- Holds two cable bundles behind the elbow of a robot arm, and swings with the forearm.
- It mounts on a flat, machined face at the elbow's right side. From the elbow's pivot, with z forward along the forearm and x down when the forearm is level, that face has two M5 threads at x = ±10, z = −42.
- The bundles, 14 and 12 mm thick, are held in clips with one M5 screw each. The screws stand at x = −2, z = −144 and x = −2, z = −203, and go in from the inner side, which faces the arm; clips and bundles lie there.
- The clips are fastened without loose nuts.
- Allow 50 N of cable pull, square to the mounting face, at the farther clip.
- Exposed to sparks and dust.
- Yearly need: 1,000.

All four screw points can lie in one plane, so a flat plate is enough: laser cut from mild steel, tapped and painted.

It is 5 mm thick. That gives the clip screws six turns of M5 thread in the plate itself, so no nuts are needed.

The plate tapers from 46 mm at the elbow to 34 mm at the far end, because the bending grows toward the mounting screws. There 50 N at 161 mm makes 8 N m. With the two 5.5 mm holes taken off, 34 mm of width remains, and the stress is 8,050 / (34 × 5²/6) = 57 N/mm². Mild steel yields at about 235.

The corners are rounded by 5 mm so that they don't cut a sleeve. That rounds the outline only, and would leave the edges along both faces sharp, with the bundles passing close to them. So these edges are broken by 0.5 mm all round, before painting.

The part in build123d (millimetres):

```python
"""Cable stay.

The origin lies in the mounting face, in line with the elbow's pivot. x is the brief's x, y is the brief's z
(forward along the forearm), and z points outward, through the plate's thickness.
"""

from typing import NamedTuple
from build123d import *

class Sheet(NamedTuple):
    """A plate that ends at x = 0 where a flange is bent up from it; outlines are corners or a face, holes (spots, diameter, tapped)."""
    thickness: float
    outline: list
    holes: list
    corner: float = 5
    angle: float = 0
    radius: float = 0
    flange: list = []
    flange_holes: list = []
    windows: list = []


EDGE_BREAK = 0.5  # all round the outline, along both faces, so that no edge cuts a sleeve
STAY_SCREWS = [(10, -42), (-10, -42)]
CABLE_STAY = Sheet(5, [(23, -33), (-23, -33), (-17, -215), (17, -215)], [(STAY_SCREWS, 5.5, False), ([(-2, -144), (-2, -203)], 5, True)])


def rounded(points, radius=0):
    """A polygon, its corners rounded."""
    if sum(a[0] * b[1] - a[1] * b[0] for a, b in zip(points, points[1:] + points[:1])) < 0:
        points = points[::-1]
    face = Face(Wire.make_polygon(points))
    return face.fillet_2d(radius, face.vertices()) if radius else face


def sheet_outline(sheet, points):
    if isinstance(points, Face):
        return points
    face = rounded(points)
    return face.fillet_2d(sheet.corner, [v for v in face.vertices() if not sheet.angle or abs(v.X) > 0.01])


def fold(sheet):
    """Where the flange of a bent plate lies."""
    rise = sheet.thickness + sheet.radius
    return Pos(0, 0, rise) * Rot(0, -sheet.angle, 0) * Pos(0, 0, -rise)


sheet = CABLE_STAY

legs = [(Plane.XY, sheet.outline, sheet.holes)] + [(Plane(fold(sheet)), sheet.flange, sheet.flange_holes)] * bool(sheet.angle)
with BuildPart() as plate:
    for plane, outline, holes in legs:
        with BuildSketch(plane):
            add(sheet_outline(sheet, outline))
            for spots, diameter, _ in holes:
                with Locations(*spots):
                    Circle(diameter / 2, mode=Mode.SUBTRACT)
            for window in sheet.windows:
                add(rounded(window, 2), mode=Mode.SUBTRACT)
        extrude(amount=sheet.thickness)
    if sheet.angle:
        low, high = sheet.flange[0][1], sheet.flange[-1][1]
        with BuildSketch(Plane.YZ):
            with Locations((low, 0)):
                Rectangle(high - low, sheet.thickness, align=Align.MIN)
        revolve(axis=Axis((0, 0, sheet.thickness + sheet.radius), (0, -1, 0)), revolution_arc=sheet.angle)
    sides = plate.faces().sort_by(Axis.Z)
    chamfer(sides[0].outer_wire().edges() + sides[-1].outer_wire().edges(), EDGE_BREAK)

result = plate.part
```
